A hinged plastic cover is locked by a quarter turn of a screwdriver, and this is the piece behind it that swings under a fixed rib. Measured from the turning axis, the rib lies 9.7 to 11.1 above it, and its tip is level with this piece's front face. Two stops on the cover end the travel: one has its end 5 to the right of the axis, the other its end 5 below it, and the piece points up when locked and left when open. It sits on a 6 mm shank with two flats 4.6 apart, against a 7 mm washer behind and a rubber ring in front, turns with 0.1 N m and must hold 40 N on the rib; 20,000 are needed a year.

PA6 slides well on a plastic rib without grease, and a flat piece like this drops out of a simple mould.

The arm reaches 13 from the axis, 1.9 beyond the rib. It is 10 wide, so its sides lie 5 from the axis and meet the stops exactly in the locked and open positions. Turned to the left, it rises only 5 above the axis and is well clear of the rib.

The arm is 2.5 thick. The middle of the rib lies 6.9 beyond the washer's edge, and beside the bore a section of only 5.3 x 2.5 is left, so 40 N gives 40 × 6.9 / 5.5 = 50 MPa at most. Dry PA6 bears that; damp, it has little in hand, so this is to be tested.

The bore copies the shank's flats with 0.1 of play, so it can only go on in line with them. A 0.6 chamfer round the front edge leads the arm under the rib.

The part in CadQuery (millimetres):

```python
"""Latch cam."""

import cadquery as cq

SLIP_PLAY = 0.2
SHANK_D = 6
SHANK_FLATS = 4.6
CAM_T = 2.5
CAM_W = 10
CAM_REACH = 13
CAM_R = 2.5
CAM_LEAD = 0.6


def flatted(play, height):
    flats = cq.Workplane("XY").rect(SHANK_FLATS + play, 2 * SHANK_D).extrude(height)
    return cq.Workplane("XY").circle((SHANK_D + play) / 2).extrude(height).intersect(flats)


cam = (
    cq.Workplane("XY")
    .moveTo(-CAM_W / 2, 0)
    .threePointArc((0, -CAM_W / 2), (CAM_W / 2, 0))
    .lineTo(CAM_W / 2, CAM_REACH)
    .lineTo(-CAM_W / 2, CAM_REACH)
    .close()
    .extrude(CAM_T)
    .edges("|Z")
    .edges(">Y")
    .fillet(CAM_R)
    .faces(">Z")
    .edges()
    .chamfer(CAM_LEAD)  # leads it under the keeper
    .cut(flatted(SLIP_PLAY / 2, CAM_T))
)

result = cam
```
